A butterfly valve in a vacuum pump's inlet turns 90° on this part, which carries the shut plate's 1.8 kN and brings the drive's torque, 42 Nm if the plate jams, in from the air. Along its axis from the middle of the inlet, a 10 mm bush lies at −88.5 to −76.5 mm, a 14 mm bush at 76.5 to 88.5 mm, two O-rings of 13 mm bore and 5 mm cord in a 21.5 mm gland up to 104 mm, a 12 mm bush at 113 to 133 mm that holds the part endways, with a 1 mm thrust washer outside it, and a crank of 12 mm bore, 10 mm thick, with a 5 mm cross pin at 154.5 mm that rises 39.1° to the right, seen from that end with the valve shut. The plate hangs below from three M5 screws at −38, 0 and +38 mm, has a flat boss 90 mm long at 5.5 mm under the axis, lies in its seat before this part is pushed in from the crank's end, and must be free to centre itself; 300 a year.

Bending decides the material. The 10 and 14 mm bushes take 900 N each and each screw 600 N, so the middle sees 900 × 82 − 600 × 38 = 51,000 Nmm. Between the flats and through the screw hole the section modulus is 109 mm³, which gives 470 MPa. That would bend 304; 17-4PH bar aged to H1025 yields near 1,000 MPa and needs no coating.

The shaft is turned in three steps, 9.9, 13.9 and 11.9 mm, each 0.1 mm under its bush. The O-rings slip over the 11.9 mm end, past its groove and cross-hole, before they stretch onto the 13.9 mm land. The step at 112.9 mm and a circlip groove locate the shaft on the outer bush.

The lower flat runs from the far end to 52 mm, so the shaft slides in over the plate's boss. It stops well short of the 14 mm bush and the seals. A 90 mm flat on top seats the screw heads. The screw holes are 5.5 mm, so the plate can find its seat before the screws are tightened.

The part in OpenSCAD (millimetres):

```openscad
// Valve shaft. Its axis is z, from the middle of the inlet towards the crank; y is up when the valve is shut.

$fn = 96;

flat_y = 110;  // face on the pump that the 12 mm bush's housing sits on
shaft_d = 14;
journal_d = 12;
shaft_play = 0.1;
shaft_far = 87;
shaft_step = 112.9;
shaft_end = 161;
shaft_flat = 5.5;
shaft_flat_l = 90;
tip_d = 10;  // far journal
tip_l = 11;
drive_flat_end = 52;  // end of the lower flat, which drives the plate
plate_screws = [-38, 0, 38];
housing_l = 23;
housing_y = flat_y + housing_l;
clip_y = housing_y + 1.1;
drive_y = 154.5;
tail_x = 243;
stroke = 50;
cross_pin_d = 5;
droop = asin(stroke / 2 / tail_x);

// A place whose z axis points away from the shaft's axis, with y along the shaft.
module radial(azimuth, z)
    rotate([0, 0, azimuth])
        translate([0, 0, z])
            rotate([90, 0, 90])
                children();

module shaft_blank() {
    r = (shaft_d - shaft_play) / 2;
    small = (journal_d - shaft_play) / 2;
    tip = (tip_d - shaft_play) / 2;
    rotate_extrude()
        polygon([
            [0, -shaft_far],
            [tip - 0.5, -shaft_far],
            [tip, 1 - shaft_far],
            [tip, tip_l - shaft_far],
            [r - 0.5, tip_l - shaft_far],
            [r, tip_l + 1 - shaft_far],
            [r, shaft_step - 1.5],
            [r - 0.5, shaft_step],
            [small, shaft_step],
            // DIN 471 groove
            [small, clip_y],
            [5.75, clip_y],
            [5.75, clip_y + 1.1],
            [small, clip_y + 1.1],
            [small, shaft_end - 0.5],
            [small - 0.5, shaft_end],
            [0, shaft_end]
        ]);
}

difference() {
    shaft_blank();

    translate([0, shaft_flat + 2, 0])
        cube([shaft_d, 4, shaft_flat_l], center = true);

    translate([-shaft_d / 2, -shaft_flat - 4, -shaft_far])
        cube([shaft_d, 4, shaft_far + drive_flat_end]);

    // the plate finds the middle of its seat before the screws are tightened
    for (z = plate_screws)
        radial(90, z)
            cylinder(r = 2.75, h = 2 * shaft_d, center = true);

    radial(45 - droop, drive_y)
        cylinder(d = cross_pin_d, h = 2 * shaft_d, center = true);
}
```
